- The rigid inside of a powered thumb; it carries the grip to the thumb's metal frame.
- Datum: motor axis, x = 0 at the root of the frame's sleeve, y toward the pad; mm.
- Sleeve: 14 in diameter, 20 long, with a rib reaching y 10.5, 5 wide at its crest, its flat flanks tangent to the round. A 2 mm dowel, 14 long, crosses the rib at (3,8.2).
- Motor: 12 in diameter, runs on to x 35.2. It must carry no grip load.
- Its lead, 1.6 thick, leaves the rear 2.5 off the axis and must come back to the root.
- A soft cover goes over it, at least 1.5 thick. Outside of the cover: at x 5, y −10.3 to 15.7, 24 deep; at x 56, y −0.5 to 18.5, 18 deep; end at x 67. It starts at x 5.3; nearer the root two hard shells sit round the core, 21 deep inside at x 5.
- Load: 10 N at x 56 on the pad, from any side; in a grip the motor presses there with up to 26 N (1.8 N m over 69 mm), and its worm, which locks itself, holds against up to 72 N, where the wheel's pin shears (5 N m).
- 200 a year.

The inside holds a keyed socket, a motor chamber and a lead slot that turns back on itself. Sintered PA12 forms them all in one piece; the dowel hole is reamed and the socket fitted by hand.

The socket fits the sleeve with 0.1 mm of play all round, and the rib keeps the thumb from twisting. Sintering strays by up to about 0.3 mm, more than this play, so as sintered some sockets will not go on: each is tried on a gauge of the sleeve and scraped where it binds, and one so loose that the core can touch the motor is rejected. Over the motor the bore is drawn 13 mm, 0.5 mm clear on every side; 0.1 mm of play lets the core lean by 0.25 mm at the motor's rear, so the grip still passes into the sleeve. The dowel only keeps the core from sliding off.

At the sleeve's end the bending is small: even 72 N x 36 mm = 2.6 N m is under 5 MPa on a section modulus of about 590 mm³, where PA12 bears over 40. The thinnest wall beside the sleeve is about 1.5 mm, but only about 1 mm is left outside the lead's slot before it opens at the root.

Behind the motor, a slot 2.4 mm wide leads the cable round and back along motor and sleeve to the root.

The outside lies 1.7 mm under the cover's surface. The core ends flat at x 62, which leaves 5 mm of soft material at the very tip.

CAD program (CadQuery, mm):

```python
"""Thumb core. Its socket sits on the frame's sleeve and leaves the motor free. Behind the motor the lead turns back in a slot.
In the finished solid z runs along the thumb and x toward the pad; the brief's datum lies at x = -9.5, z = 20.
The room inside is drawn in the frame's axes, x along the thumb and y toward the pad, with that datum at (13, -16), and then moved over."""

import math
import cadquery as cq

SLIP = 0.3  # play of sintered nylon pieces
LINK_PIN = 2
SKIN = 1.7
THUMB_MOTOR_D = 12
THUMB_HEAD_L = 14
CAN_L = 20
ENCODER_L = 3
FLEX_IN_BALL = (7, 6.5)  # the flexion axis from the middle of the thumb's ball
MODULE = 0.8
FLEX_TEETH = 28
WORM_D = 9.6
FLEX_CENTRES = (MODULE * FLEX_TEETH + WORM_D) / 2
MOTOR_FACE = 11.2
FRAME_END, SLEEVE_R, SLEEVE_L, SLEEVE_RIB, SLEEVE_PLAY = 13, 7, 20, (10.5, 2.5), 0.1
CORE_DOWEL = (16, -7.8)
LEAD_TURN, LEAD_SLOT, LEAD_EXIT = -58, 2.4, 2.5  # where the flexion motor's lead runs
SEAM = 25
THUMB_ROWS = [(SEAM + SLIP, -19.8, 6.2, -12, 12, 2.5), (40, -19.7, 5, -11.4, 11.4, 2.6), (53, -19.4, 2.9, -10.8, 10.8, 2.7), (58, -19.2, 3.8, -10.5, 10.5, 2.7), (63.5, -18.6, 6.2, -10.2, 10.2, 2.6),
              (68, -15.8, 8.2, -10, 10, 2.5), (76, -10, 9, -9, 9, 2.4), (82, -5.6, 6.2, -7, 7, 2.3), (85.5, -3.2, 2.6, -4.4, 4.4, 2.1), (87, -1.6, -0.2, -1.2, 1.2, 2)]
FAR = 120


def belt(plane, *wheels):
    """The outline of a band laid anticlockwise round wheels (x, y, radius). Radius 0 is a corner, a negative one a hollow."""
    runs = []
    for (x, y, r), (u, v, s) in zip(wheels, wheels[1:] + wheels[:1]):
        heading = math.atan2(v - y, u - x) + math.asin((r - s) / math.hypot(u - x, v - y))
        out_x, out_y = math.sin(heading), -math.cos(heading)
        runs.append(((x + out_x * r, y + out_y * r), (u + out_x * s, v + out_y * s), s))
    outline = plane.moveTo(*runs[0][0])
    for (_, end, radius), (following, _, _) in zip(runs, runs[1:] + runs[:1]):
        outline = outline.lineTo(*end)
        if radius:
            outline = outline.tangentArcPoint(following, relative=False)
    return outline.close()


def section(z, x0, x1, y0, y1, n, count=32):
    points = []
    for k in range(count):
        c, s = math.cos(2 * math.pi * (k + 5) / count), math.sin(2 * math.pi * (k + 5) / count)
        r = (abs(c) ** n + abs(s) ** n) ** (-1 / n)
        points.append(cq.Vector((x0 + x1) / 2 + (x1 - x0) / 2 * r * c, (y0 + y1) / 2 + (y1 - y0) / 2 * r * s, z))
    return cq.Wire.assembleEdges([cq.Edge.makeSpline(points, periodic=True, parameters=list(range(count + 1)))])


def even(rows, count=22):
    """Rows at even steps, on curves that pass through the given ones and never overshoot them."""
    steps = [math.hypot(b[0] - a[0], max(abs(v - u) for u, v in zip(a[1:5], b[1:5]))) for a, b in zip(rows, rows[1:])]
    rates = [[(v - u) / h for u, v in zip(a, b)] for a, b, h in zip(rows, rows[1:], steps)]
    slopes = [rates[0], *([2 * p * q / (p + q) if p * q > 0 else 0 for p, q in zip(a, b)] for a, b in zip(rates, rates[1:])), rates[-1]]
    out = []
    for i in range(count):
        s, k = i * sum(steps) / (count - 1), 0
        while k < len(steps) - 1 and s > steps[k]:
            s, k = s - steps[k], k + 1
        t, h = s / steps[k], steps[k]
        out.append([(1 + 2 * t) * (1 - t) ** 2 * a + t * (1 - t) ** 2 * h * p + t * t * (3 - 2 * t) * b + t * t * (t - 1) * h * q for a, b, p, q in zip(rows[k], rows[k + 1], slopes[k], slopes[k + 1])])
    return out


def body(rows, wall=0, past=(0, 0)):
    """A smooth solid lofted along Z. wall: the same, so much smaller. past: how far it runs on at each end."""
    near = [(rows[max(k - 1, 0)], rows[min(k + 1, len(rows) - 1)]) for k in range(len(rows))]
    rows = [[r[0], *(r[i] + wall * math.hypot(1, (b[i] - a[i]) / (b[0] - a[0])) * (1 if i % 2 else -1) for i in range(1, 5)), r[5]] for r, (a, b) in zip(rows, near)]
    rows[0][0] -= past[0]
    rows[-1][0] += past[1]
    return cq.Solid.makeLoft([section(*row) for row in even(rows)])


# of the sculpted pieces: z runs along the thumb
FRAME_IN_BALL = cq.Location(cq.Plane(origin=(FLEX_IN_BALL[1], 0, FLEX_IN_BALL[0]), xDir=(0, 0, 1), normal=(0, 1, 0)))
CORE_FROM = FRAME_END + FLEX_IN_BALL[0]
THUMB_MOTOR_END = MOTOR_FACE + THUMB_HEAD_L + CAN_L + ENCODER_L
MOTOR_AT = (FRAME_END, -FLEX_CENTRES, 0)


def motor_sleeve(play=0):
    """The frame runs on round the gearhead and carries the core, so that the grip does not bend the motor; its rib keys the core."""
    rib, half = (size + play for size in SLEEVE_RIB)
    return belt(cq.Workplane("YZ", origin=MOTOR_AT), (0, 0, SLEEVE_R + play), (rib, -half, 0), (rib, half, 0))


def thumb_bone():
    return body(THUMB_ROWS[:-2], SKIN, past=(SEAM + SLIP - CORE_FROM, 0))


LEAD_PLANE = cq.Plane(cq.Location((0, -FLEX_CENTRES, 0), (1, 0, 0), LEAD_TURN))
LEAD_RUNS = (THUMB_MOTOR_D / 2 + LEAD_SLOT / 2, SLEEVE_R + LEAD_SLOT / 2)  # beside the motor, and beside the sleeve

sleeve_end, (low, high) = FRAME_END + SLEEVE_L, (run + LEAD_SLOT / 2 for run in LEAD_RUNS)
bend = (low + LEAD_EXIT + LEAD_SLOT / 2) / 2

socket = motor_sleeve(SLEEVE_PLAY).extrude(SLEEVE_L + SLIP)
motor = cq.Workplane("YZ", origin=MOTOR_AT).circle((THUMB_MOTOR_D + 1) / 2).extrude(THUMB_MOTOR_END + 1 - FRAME_END)
lead = belt(
    cq.Workplane(LEAD_PLANE),
    (FRAME_END, 0, 0),
    (THUMB_MOTOR_END + 0.5, low - bend, bend),
    (sleeve_end + 6, low, 0),
    (sleeve_end + 2, high, 0),
    (FRAME_END + 5, high, 0),
    (FRAME_END, high + 3.5, 0),
).extrude(LEAD_SLOT / 2, both=True)
dowel = cq.Workplane("XY").center(*CORE_DOWEL).circle(LINK_PIN / 2).extrude(FAR / 2, both=True)
room = socket.union(motor).union(lead).union(dowel)

result = cq.Workplane(obj=thumb_bone()).cut(cq.Workplane(obj=room.val().moved(FRAME_IN_BALL)))
```
